Two side arms at the rear of a spraying drone stand in sockets that would tip inward under thrust. A cross beam, 31.75 mm wide, links them, and this piece closes the girder on top, where it is pressed lengthwise with 3.3 kN. From the cross beam's middle, M5 bolts stand at x ±50 and ±122. The sockets' tops are level with the beam's, centred at (±174, 28 forward) and swept 8° aft. Each has M5 screws at ±21 mm along its axis and ±28.5 mm across it, and two 4 mm pins at opposite corners, 21 mm along and 18 mm across: at +x the forward inboard and aft outboard corners, at -x the aft inboard and forward outboard ones. It works under a cover, in damp air with traces of fertiliser; 2,000 are needed yearly.

This is a strut that must not buckle upward off its beam. I cut it by laser from 4.76 mm 6061-T6 and make the middle as wide as the cross beam. Through a 5.5 mm bolt hole, 26 × 4.76 mm remains, so 3.3 kN gives 27 MPa.

The longest stretch between bolts is the 100 mm in the middle. Taken as hinged at both bolts, it would buckle at about 19 kN, almost six times the load.

Both sums press the strap along its middle, but the sockets are centred 28 mm forward of it. If the strap alone had to take that moment, 3.3 kN × 28 mm = 92 N m, its section modulus of 4.76 × 31.75² / 6 = 800 mm³ would add 116 MPa at the front edge, 143 MPa in all, and it would buckle at about 14 kN, four times the load. The sheet yields at 240 MPa or more, so it holds even then.

The ends widen to 60 × 74 mm pads that follow the sockets' sweep and cover all four screws. Screw holes have 0.5 mm of play for assembly. The load enters through the pins as well as by friction, so their four holes are drilled to 4 mm in a jig. The sheet is then anodised against the damp.

The model, in CadQuery:

```python
"""Rear strap. Forward is -y and up is +z; the cross beam's middle is at x = 0, y = 405, and the strap's underside at z = 0."""

import math
import cadquery as cq

CLEAR = {3: 3.4, 4: 4.5, 5: 5.5}  # clearance holes
BEAM_W = 31.75
BEAM_X = 161
CROSS_BEAM_Y = 405
CROSS_BOLT_X = (-122, -50, 50, 122)
REAR_DECK_T = 4.76
REAR_PIVOT = (248, 387)
REAR_SWEEP = 8
SIDE_NECK = 42
TAIL_L = 33
TAIL_RIBS = (-21, 21)
TAIL_SCREWS = [(x, y) for x in TAIL_RIBS for y in (-28.5, 28.5)]
TAIL_PINS, TAIL_PIN = [(x, math.copysign(18, x)) for x in TAIL_RIBS], (4, 16)  # two spring pins in each face locate a socket and take the shear; diameter and length


def spot(place, x=0, y=0):
    """A point of a place's own coordinates."""
    return (place * cq.Location((x, y, 0))).toTuple()[0][:2]


def both_sides(half):
    """The whole outline from its right half, which runs from front to back."""
    return half + [(-x, y) for x, y in reversed(half)]


def tail_place(pivot, sweep):
    """The middle of a side socket's tail, with x along the arm."""
    return cq.Location((*pivot, 0), (0, 0, 1), sweep) * cq.Location((-SIDE_NECK - TAIL_L, 0, 0))


TAILS = {
    "rear right": tail_place(REAR_PIVOT, REAR_SWEEP),
    "rear left": tail_place((-REAR_PIVOT[0], REAR_PIVOT[1]), 180 - REAR_SWEEP),
}
REAR_SIDE_ARMS = ("rear right", "rear left")


def tail_screws(arms):
    return [spot(TAILS[arm], x, y) for arm in arms for x, y in TAIL_SCREWS]


def tail_pins(arms):
    return [spot(TAILS[arm], x, y) for arm in arms for x, y in TAIL_PINS]


CROSS_BOLTS = [(x, CROSS_BEAM_Y) for x in CROSS_BOLT_X]
REAR_STRAP_PINS = tail_pins(REAR_SIDE_ARMS)


def rear_strap_blank():
    corners = [spot(TAILS["rear right"], x, y) for x, y in ((-32, -37), (28, -37), (28, 37))]
    front, back = CROSS_BEAM_Y - BEAM_W / 2, CROSS_BEAM_Y + BEAM_W / 2
    return (
        cq.Workplane("XY")
        .polyline(both_sides([(100, front), *corners, (BEAM_X, back)]))
        .close()
        .extrude(REAR_DECK_T)
        .edges("|Z")
        .fillet(5)
    )


blank = rear_strap_blank()
holes = (
    cq.Workplane("XY")
    .pushPoints(tail_screws(REAR_SIDE_ARMS) + CROSS_BOLTS)
    .circle(CLEAR[5] / 2)
    .extrude(REAR_DECK_T)
)
pin_holes = (
    cq.Workplane("XY")
    .pushPoints(REAR_STRAP_PINS)
    .circle(TAIL_PIN[0] / 2)
    .extrude(REAR_DECK_T)
)

result = blank.cut(holes).cut(pin_holes)
```
